- Job: the middle wall of a two-bay shoe cabinet. It carries tilting flaps on both faces and props the top.
- Datum: front lower corner, on the mid-plane; x right, y to the rear, z up, mm.
- On both faces, at the same places: flap pins, 14 mm shank 11 long, at (y 21, z 100 and 515); M6 inserts, 10 long for 8 mm holes, at (45.4, 273.3 and 688.3); a cross rail at z = 407.5 with a connector bolt at y = 40 and dowels at 16 and 64.
- Top board, underside at z = 815: connector bolts hang 34 mm down at x = -7.5, y = 54 and 182; dowels at x = 0, y = 86 and 150.
- Rear rim: passes behind from y = 221, above z = 751.
- Floor board, 236 deep: dowels at y = 22 and 214, 5 × 40 screws at 70 and 166.
- Loads: 100 N from the top; an estimated 480 N on a pin and 700 N on a stop when a flap falls shut.
- Dowels 8 × 30, cams 15 × 12.
- 10,000 a year, white.

Thickness is the first question. The pins need holes 12 mm deep from both faces on one axis, 24 mm in all, so a 15 mm board is out. A 30 mm MDF board leaves 6 mm between them.

The panel is 236 × 815 mm, routed and then painted. The rear upper corner is notched 15 mm deep from z = 743, so that the rim can run through in one piece. The cutter leaves an 8 mm radius in the notch, and the 8 mm below the rim keeps that radius clear of it.

The top is drawn down by two cams in 15 mm bores, 12 deep, in the left face. Their centres are 34 mm below the upper edge to suit the bolts, which enter through 8 mm bores. Dowels beside them take the shear. The lower edge has two dowel holes and two 3.5 mm pilots, 27 deep for 25 mm of screw.

CAD program (FreeCAD, mm):

```python
"""Upright."""

from math import cos, radians, sin

import FreeCAD as App
import Part
from FreeCAD import Vector

DEPTH, BOARD = 236, 15
OPENING_H = 400
UPRIGHT_T = 30
RIM_UP = 21
RIM_H = 100
NOTCH_R = 8  # the upright is notched round the rim
ROWS = (0, OPENING_H + BOARD)  # this and the next heights count from the panel's lower edge
UPRIGHT_H = ROWS[1] + OPENING_H
SIDE_H = UPRIGHT_H + BOARD + RIM_UP
CROSS_Z = OPENING_H + BOARD / 2
TOP_D = DEPTH - BOARD
CAM_D, CAM_DEEP, CAM_REACH = 15, 12, 34
BOLT_PILOT, BOLT_BORE = 5, 8
UPRIGHT_BOLT_X = (BOARD - UPRIGHT_T) / 2
DOWEL_D = 8
FACE_DEEP, EDGE_DEEP = 11, 20
TOP_CAMS = (54, 182)
TOP_DOWELS = (86, 150)
CROSS_CAMS, CROSS_DOWELS = (40,), (16, 64)
SCREW_PILOT = 3.5
SCREW_DEEP = 27
BOTTOM_SCREWS = (70, DEPTH - 70)
BOTTOM_DOWELS = (22, DEPTH - 22)
INSERT_BORE = 8
INSERT_DEEP = 12
PIVOT_Y = 21  # close behind the front, so that its lower edge clears the sill
PIVOT_Z = 100  # low, so that the heels of 305 mm shoes swing under the board above
TRACK_R, STOP_ANGLE = 175, 82  # the stop stands in a curved track of the bracket
STOP_Y = PIVOT_Y + TRACK_R * cos(radians(STOP_ANGLE))
STOP_Z = PIVOT_Z + TRACK_R * sin(radians(STOP_ANGLE))
SHANK_D = 14


def bores(points, diameter, depth, direction):
    """Cylinders that start at the points and run along the direction."""
    return [Part.makeCylinder(diameter / 2, depth, p, direction) for p in points]


def bore_bay_wall(body, x, hand):
    """Holes for the pivots, the stops and the cross rail, in the face at x."""
    inward = Vector(-hand, 0, 0)
    pivots = [Vector(x, PIVOT_Y, row + PIVOT_Z) for row in ROWS]
    stops = [Vector(x, STOP_Y, row + STOP_Z) for row in ROWS]
    bolts = [Vector(x, y, CROSS_Z) for y in CROSS_CAMS]
    dowels = [Vector(x, y, CROSS_Z) for y in CROSS_DOWELS]
    return body.cut(
        bores(pivots, SHANK_D, INSERT_DEEP, inward)
        + bores(stops, INSERT_BORE, INSERT_DEEP, inward)
        + bores(bolts, BOLT_PILOT, FACE_DEEP, inward)
        + bores(dowels, DOWEL_D, FACE_DEEP, inward)
    )


UPRIGHT_FACES = ((-UPRIGHT_T / 2, -1), (UPRIGHT_T / 2, 1))

notch = (TOP_D, SIDE_H - RIM_H - NOTCH_R)
left = -UPRIGHT_T / 2
outline = Part.makePolygon(
    [
        Vector(left, notch[0] + NOTCH_R, notch[1]),
        Vector(left, DEPTH, notch[1]),
        Vector(left, DEPTH, 0),
        Vector(left, 0, 0),
        Vector(left, 0, UPRIGHT_H),
        Vector(left, TOP_D, UPRIGHT_H),
        Vector(left, notch[0], notch[1] + NOTCH_R),
    ]
)
inset = NOTCH_R * (1 - cos(radians(45)))
corner = Part.Arc(
    Vector(left, notch[0], notch[1] + NOTCH_R),
    Vector(left, notch[0] + inset, notch[1] + inset),
    Vector(left, notch[0] + NOTCH_R, notch[1]),
).toShape()
profile = Part.Face(Part.Wire(outline.Edges + [corner]))
part = profile.extrude(Vector(UPRIGHT_T, 0, 0))

for x, hand in UPRIGHT_FACES:
    part = bore_bay_wall(part, x, hand)

cams = [Vector(left, y, UPRIGHT_H - CAM_REACH) for y in TOP_CAMS]
part = part.cut(bores(cams, CAM_D, CAM_DEEP, Vector(1, 0, 0)))

down = Vector(0, 0, -1)
top_bolts = [Vector(UPRIGHT_BOLT_X, y, UPRIGHT_H) for y in TOP_CAMS]
top_dowels = [Vector(0, y, UPRIGHT_H) for y in TOP_DOWELS]
part = part.cut(
    bores(top_bolts, BOLT_BORE, CAM_REACH, down)
    + bores(top_dowels, DOWEL_D, EDGE_DEEP, down)
)

up = Vector(0, 0, 1)
bottom_screws = [Vector(0, y, 0) for y in BOTTOM_SCREWS]
bottom_dowels = [Vector(0, y, 0) for y in BOTTOM_DOWELS]
part = part.cut(
    bores(bottom_screws, SCREW_PILOT, SCREW_DEEP, up)
    + bores(bottom_dowels, DOWEL_D, EDGE_DEEP, up)
)

result = part
Part.show(result)
```
